The upper body of a transport vehicle is a ring of walls around a lifting deck. This part closes one end, from the wall's foot to the edge of the roof beneath the deck. Heights are from the floor, depths inward from the wall's outer face.

- The foot is at 327, against the edge of a flat base sheet.
- The wall is 810 wide. At both ends it joins a corner wall turned by 45°, which has the same profile.
- A door opening of 652 × 122 is centred in the width, at 402.
- The roof's upper face is at 497. The deck comes down to 502 above it.
- The deck has a skirt whose outer face is 102 deep and which moves up and down past the roof's edge.
- Parts must join without visible gaps and be painted.
- Two per vehicle, 120 a year, dry halls.

Wall and roof come from one piece of 2 mm DC01, so there is no seam along the upper edge. I turn the corner in two bends of 45° with a 20 × 20 bevel between them. Laser cutting and a press brake are enough for 120 a year.

The roof strip ends 97 deep, which leaves 5 mm to the moving skirt. Its ends are mitred at 22.5°, so it meets the corner walls' roofs along a straight line to be welded.

The door opening leaves 14 mm of wall below it and about 12 above. Neither strip is stiff by itself: the lower one is held by the base sheet once it is welded on, the upper one by the bend. Beside the opening 78 mm remain on each side, where hinge and door stop can be welded.

The model, in build123d:

```python
"""End panel."""

import math
from build123d import *

LENGTH, WIDTH, CORNER = 1400, 1010, 100
SOFFIT_Z = 327
ROOF_Z = 497
BEVEL = 20
SHEET, BEND_R = 2, 2
ROOF_W = 97  # runs on under the deck
BAND_Z = 402  # middle of the door opening
END_DOOR_W = 652
UPPER_DOOR_H = 122
CUT = Mode.SUBTRACT


def octagon(x, y, corner, scanner_corner=None, inset=0):
    """A plan with cut corners, anticlockwise from the left side; scanner_corner, if given, is the cut of two opposite corners."""
    a, b = (c - inset * (2 - math.sqrt(2)) for c in (corner, scanner_corner or corner))
    x, y = x - inset, y - inset
    half = [(-x + a, -y), (x - b, -y), (x, -y + b), (x, y - a)]
    return half + [(-u, -v) for u, v in half]


def body_plan(inset=0):
    return octagon(LENGTH / 2, WIDTH / 2, CORNER, inset=inset)


def wall_planes():
    """The eight outer faces, x to the right as seen from outside, y up from the floor; and their widths."""
    plan = [Vector(p) for p in body_plan()]
    pairs = list(zip(plan, plan[1:] + plan[:1]))
    return [Plane((a + b) / 2, x_dir=b - a, z_dir=(b - a).cross(Vector(0, 0, 1))) for a, b in pairs], [(b - a).length for a, b in pairs]


WALLS, WALL_WIDTHS = wall_planes()
LEFT, REAR_LEFT, REAR, REAR_RIGHT, RIGHT, FRONT_RIGHT, FRONT, FRONT_LEFT = WALLS


def pad(points, depth, plane=Plane.XY, radius=0, mode=Mode.ADD):
    """A polygon, extruded along the plane's normal."""
    with BuildSketch(plane) as sketch:
        Polygon(*points, align=None)
        if radius:
            fillet(sketch.vertices(), radius)
    extrude(sketch.sketch, amount=depth, dir=plane.z_dir, mode=mode)


def slab(size, radius, depth, at=((0, 0),), plane=Plane.XY, mode=Mode.ADD):
    """Rounded rectangles, extruded."""
    with BuildSketch(plane) as sketch:
        with Locations(*at):
            RectangleRounded(*size, radius) if radius else Rectangle(*size)
    extrude(sketch.sketch, amount=depth, dir=plane.z_dir, mode=mode)


def bend(edge, length, angle=90, t=SHEET, r=BEND_R):
    """A bend at the x axis of a plane on the sheet's outer face, running on along its y. Gives the plane of the next flat."""
    axis = Axis(edge.from_local_coords((0, 0, -t - r)), -edge.x_dir)
    with BuildSketch(Plane(edge.origin, x_dir=edge.x_dir, z_dir=edge.y_dir)) as sketch:
        Rectangle(length, t, align=(Align.CENTER, Align.MIN))
    revolve(sketch.sketch, axis, angle)
    return Plane(edge.location * Pos(0, 0, -t - r) * Rot(-angle, 0, 0) * Pos(0, 0, t + r))


def flange(edge, root, tip, reach, t=SHEET):
    """The flat after a bend, root wide where it starts and tip wide where it ends."""
    pad([(-root / 2, 0), (root / 2, 0), (tip / 2, reach), (-tip / 2, reach)], -t, edge)
    return Plane(edge.from_local_coords((0, reach, 0)), x_dir=edge.x_dir, z_dir=edge.z_dir)


def wall_width(k, inset):
    return WALL_WIDTHS[k] - 2 * inset * math.tan(math.radians(22.5))


def upper_panel(wall):
    """Wall, bevel and a mitred strip of the roof, in the wall's own plane. Eight, welded to one another, make the ring of walls."""
    k, tangent = WALLS.index(wall), (BEND_R + SHEET) * math.tan(math.radians(22.5))
    roof, slope = BEVEL + tangent, BEVEL * math.sqrt(2) - 2 * tangent
    top = roof - BEND_R * math.sin(math.radians(45))  # inset of the bevel's inner face, where it ends and starts
    foot = top - slope * math.sin(math.radians(45))
    edge = flange(Plane((0, SOFFIT_Z, 0)), wall_width(k, SHEET), wall_width(k, SHEET), ROOF_Z - BEVEL - tangent - SOFFIT_Z)
    edge = flange(bend(edge, wall_width(k, foot), 45), wall_width(k, foot), wall_width(k, top), slope)
    flange(bend(edge, wall_width(k, roof), 45), wall_width(k, roof), wall_width(k, ROOF_W), ROOF_W - roof)


with BuildPart() as panel:
    upper_panel(FRONT)
    slab((END_DOOR_W, UPPER_DOOR_H), 2, -SHEET, [(0, BAND_Z)], mode=CUT)

result = panel.part
```
